One wheel of a pool robot must turn freely forward and lock in reverse. A pawl does this inside the wheel's ring gear.

- Ring gear: inside teeth, module 2, 55 teeth, 20 degree flanks; tips at radius 53.5 mm, roots at 57.5.
- Pivot: a plastic stub of 7.2 mm, slightly tapered, 40.3 mm from the wheel's axis. Between its shoulder and its washer there are 7.3 mm.
- The tooth gap that it drops into lies 24 degrees round from the pivot, in the forward sense.
- A compression spring pushes it outward with 0.8 N, 13 mm from the pivot. Outside diameter 4.5, wire 0.35, fitted length 11 mm.
- Locked, it holds 8 N m at the wheel.
- Forward, the teeth pass at 32 rpm for hours; it may swing 12 degrees.
- Under water, with fine sand. 60,000 a year.

Locked, the teeth on both sides of the tip together push along the arm to the pivot. That line passes 40.3 mm x sin 69 degrees = 37.6 mm from the wheel's axis, so the arm carries 8 N m / 0.0376 m, about 213 N. Forward, the teeth click over it all day. I choose PA6, which is tough under knocks and wears well against a plastic gear, and mould it.

Pivot and gap put the tip 26 mm from the pivot, with the arm at 45 degrees to the wheel's radius. The end is cut at 25 degrees, so it lies flat on the 20 degree flank. The tooth then pushes mostly along the arm and a little outward, which draws the pawl deeper into the gap. The spring only has to bring it there.

The arm is 3.8 mm thick and 7 mm wide: 213 N over that section is 8 MPa, still well below what wet PA6 bears. The tip bites 3.1 mm into the teeth. A swing of 12 degrees moves it 5.4 mm, of which 3.8 mm is inward, so it clears them.

A tapered peg, 3.4 mm at its root, carries the spring. The mould parts through the middle of arm and peg, and one pin forms the bore, which has room for grit on the stub.

CAD program (build123d, mm):

```python
"""Pawl. The ring gear lifts it going forward, and butts on its tip in reverse. Its origin is its pivot, x points along it, y toward the wheel's hub."""

import math
from build123d import *

DRAFT = 1
FINE_DRAFT = 0.6  # ribs, bores and deep walls
BOSS_M = 7.2
PAWL_BOSS = 12.8
PAWL_W = 7
PAWL_T = 3.8
PAWL_L = 26
PAWL_LEAN = 45
PAWL_SPRING_AT = 13
ALONG = Plane.XZ  # sketches of (x, z), drawn out along -y


def lean(height, angle=DRAFT):
    return abs(height) * math.tan(math.radians(angle))


def outline(corners, inset=0.0):
    """A closed outline through corners (u, v) or (u, v, radius), moved in by inset."""
    spots = [Vector(c[0], c[1]) for c in corners]
    turn = math.copysign(1, sum(a.cross(b).Z for a, b in zip(spots, spots[1:] + spots[:1])))
    ends = []
    for k, corner in enumerate(corners):
        come, go = (spots[k] - spots[k - 1]).normalized(), (spots[(k + 1) % len(spots)] - spots[k]).normalized()
        left, bend = Vector(-come.Y - go.Y, come.X + go.X), math.copysign(1, come.cross(go).Z)
        at = spots[k] + left * (turn * inset / (1 + come.dot(go)))
        if len(corner) < 3 or not corner[2]:
            ends.append((at,))
            continue
        r, half = max(corner[2] - inset * turn * bend, 0.3), math.acos(come.dot(go)) / 2
        ends.append((at - come * r * math.tan(half), at + (go - come).normalized() * r * (1 / math.cos(half) - 1), at + go * r * math.tan(half)))
    edges = []
    for here, there in zip(ends, ends[1:] + ends[:1]):
        edges += [Edge.make_three_point_arc(*here)] if len(here) == 3 else []
        edges.append(Edge.make_line(here[-1], there[0]))
    return Wire(edges)


def stack(levels, plane=Plane.XY):
    """Straight walls between outlines, each (height, wire)."""
    return Solid.make_loft([wire.moved(plane.offset(h).location) for h, wire in levels], ruled=True)


def prism(corners, start, end, draft=0.0, inset=0.0, plane=Plane.XY):
    """An outline drawn out from start to end; it narrows on the way by draft."""
    if not draft:
        return Solid.extrude(Face(outline(corners, inset)).moved(plane.offset(start).location), plane.z_dir * (end - start))
    return stack([(start, outline(corners, inset)), (end, outline(corners, inset + lean(end - start, draft)))], plane)


def peg(at, d, start, end, draft=FINE_DRAFT, plane=Plane.XY):
    """A boss or core pin of diameter d at start, which narrows toward end."""
    foot = Plane(plane.from_local_coords((*at, start)), x_dir=plane.x_dir, z_dir=plane.z_dir * math.copysign(1, end - start))
    return Solid.make_cone(d / 2, d / 2 - lean(end - start, draft), abs(end - start), foot) if draft else Solid.make_cylinder(d / 2, abs(end - start), foot)


half, middle = PAWL_T / 2, PAWL_W / 2
arm = [(0, -half), (PAWL_L, -half, 0.5), (PAWL_L - PAWL_T * math.tan(math.radians(PAWL_LEAN - 20)), half, 1), (0, half)]
with BuildPart() as pawl:
    add([solid for end in (0, PAWL_W) for solid in (prism(arm, middle, end, FINE_DRAFT), peg((0, 0), PAWL_BOSS, middle, end))])
    add(peg((PAWL_SPRING_AT, middle), 3.4, 0.5 - half, -half - 5, 3, ALONG))  # carries the spring
    add(peg((0, 0), BOSS_M + 0.35, -1, PAWL_W + 1), mode=Mode.SUBTRACT)

result = pawl.part
```
